Supply cables enter a 1200 A switchboard from above. Each phase and the neutral needs a terminal for four 500 kcmil cables, so 4,000 a year. Measure from the top end of the phase's bars, at the middle of their width.

- A phase is two copper bars, 70 mm wide, with 10 mm between them. M12 bolts cross them 20 and 64.45 mm below the end.
- Phases stand 89 mm apart, with at least 25.4 mm of air between bare parts.
- The roof is 505 mm above the bars' end, and the cables need 406 mm to bend.
- The phases' cables are tightened from the front, the neutral's from the right.
- In a fault the phases push each other sideways with 46 N per mm of height. A brace behind the terminals ties them with M10 bolts, 27 mm above the bars' end, on the middle line.
- The neutral's terminal is turned a quarter. Its brace bolt enters the side, 8 mm behind the middle.

Four ports side by side would be too wide: 89 − 25.4 leaves 63.6 mm for the body. I make it 62 mm wide and put the ports in two tiers of two, the front tier 45 mm lower, so every clamping screw can be reached from the stepped side, the upper ones before the lower cables go in. The upper tier ends 92 mm above the bars, which leaves 413 mm for the cables.

Body and tang form a T, so the piece is sawn from an extruded aluminium profile. The step is then milled, and the ports and threads follow in a jig. Tin plating protects the joint with copper.

The tang is 10 mm thick and fills the gap between the bars. It is 90 mm wide: 900 mm², or 1.6 A/mm² beside a 14.3 mm bolt hole.

Each port is 22 mm across and 35 mm deep, with an M20 set screw. The brace's M10 threads are cut in both back and side, 20 mm deep, so one piece serves phases and neutral.

The part in OpenSCAD (millimetres):

```openscad
// Main lug. Two tiers of two cable ports, on a tang that is clamped between the bars. From the middle of the body's underside, which lies 2 above the bars' end.

$fn = 96;
eps = 0.01;

BAR_Z = [560, 1870];
STRAP_T = 5;
BAR_GAP = 2 * STRAP_T;  // two straps are clamped between the two bars of a phase
NEMA_D = 14.3;  // NEMA two-hole pad
NEMA_PITCH = 44.45;
NEMA_END = 20;
LUG_BOLT_Z = [BAR_Z[1] - NEMA_END, BAR_Z[1] - NEMA_END - NEMA_PITCH];
LUG_Z = BAR_Z[1] + 2;
LUG_W = 62;
LUG_TIER_Y = 45;
LUG_TIER_Z = 45;
LUG_TANG = 85;
LUG_BORE = 22;
LUG_BORE_X = 15;
LUG_BORE_Y = 25;
LUG_SCREW = 20;
LUG_SCREW_Z = 26;
LUG_BORE_DEPTH = 35;
LUG_TIE = [[10, 20], [8.5, 24]];  // thread and core hole, each with its depth
LUG_TIE_Y = 8;
LUG_TIE_Z = 25;

LUG_PORTS = [for (tier = [0, 1], s = [-1, 1])
    [s * LUG_BORE_X, (tier - 1) * LUG_TIER_Y, tier * LUG_TIER_Z]];  // x, and front lower corner of the tier

module body() {
    y = LUG_TIER_Y;
    z = LUG_TIER_Z;
    rotate([90, 0, 90])
        linear_extrude(LUG_W, center = true)
            polygon([[-y, 0], [y, 0], [y, 2 * z], [0, 2 * z], [0, z], [-y, z]]);
}

module tang() {
    translate([-BAR_GAP / 2, -LUG_TIER_Y, -LUG_TANG])
        cube([BAR_GAP, 2 * LUG_TIER_Y, LUG_TANG + eps]);
}

module port() {
    translate([0, LUG_BORE_Y, LUG_TIER_Z - LUG_BORE_DEPTH])
        cylinder(d = LUG_BORE, h = LUG_BORE_DEPTH + eps);
    translate([0, -eps, LUG_SCREW_Z])
        rotate([-90, 0, 0])
            cylinder(d = LUG_SCREW, h = LUG_BORE_Y + eps);
}

// Threaded hole down from the origin
module tie() {
    for (t = LUG_TIE)
        translate([0, 0, -t[1]])
            cylinder(d = t[0], h = t[1] + eps);
}

difference() {
    union() {
        body();
        tang();
    }
    for (up = LUG_BOLT_Z)
        translate([0, 0, up - LUG_Z])
            rotate([0, 90, 0])
                cylinder(d = NEMA_D, h = LUG_W, center = true);
    for (p = LUG_PORTS)
        translate(p) port();
    // the brace is bolted to a phase lug's back, and to the neutral lug's side
    translate([0, LUG_TIER_Y, LUG_TIE_Z]) rotate([-90, 0, 0]) tie();
    translate([LUG_W / 2, LUG_TIE_Y, LUG_TIE_Z]) rotate([0, 90, 0]) tie();
}
```
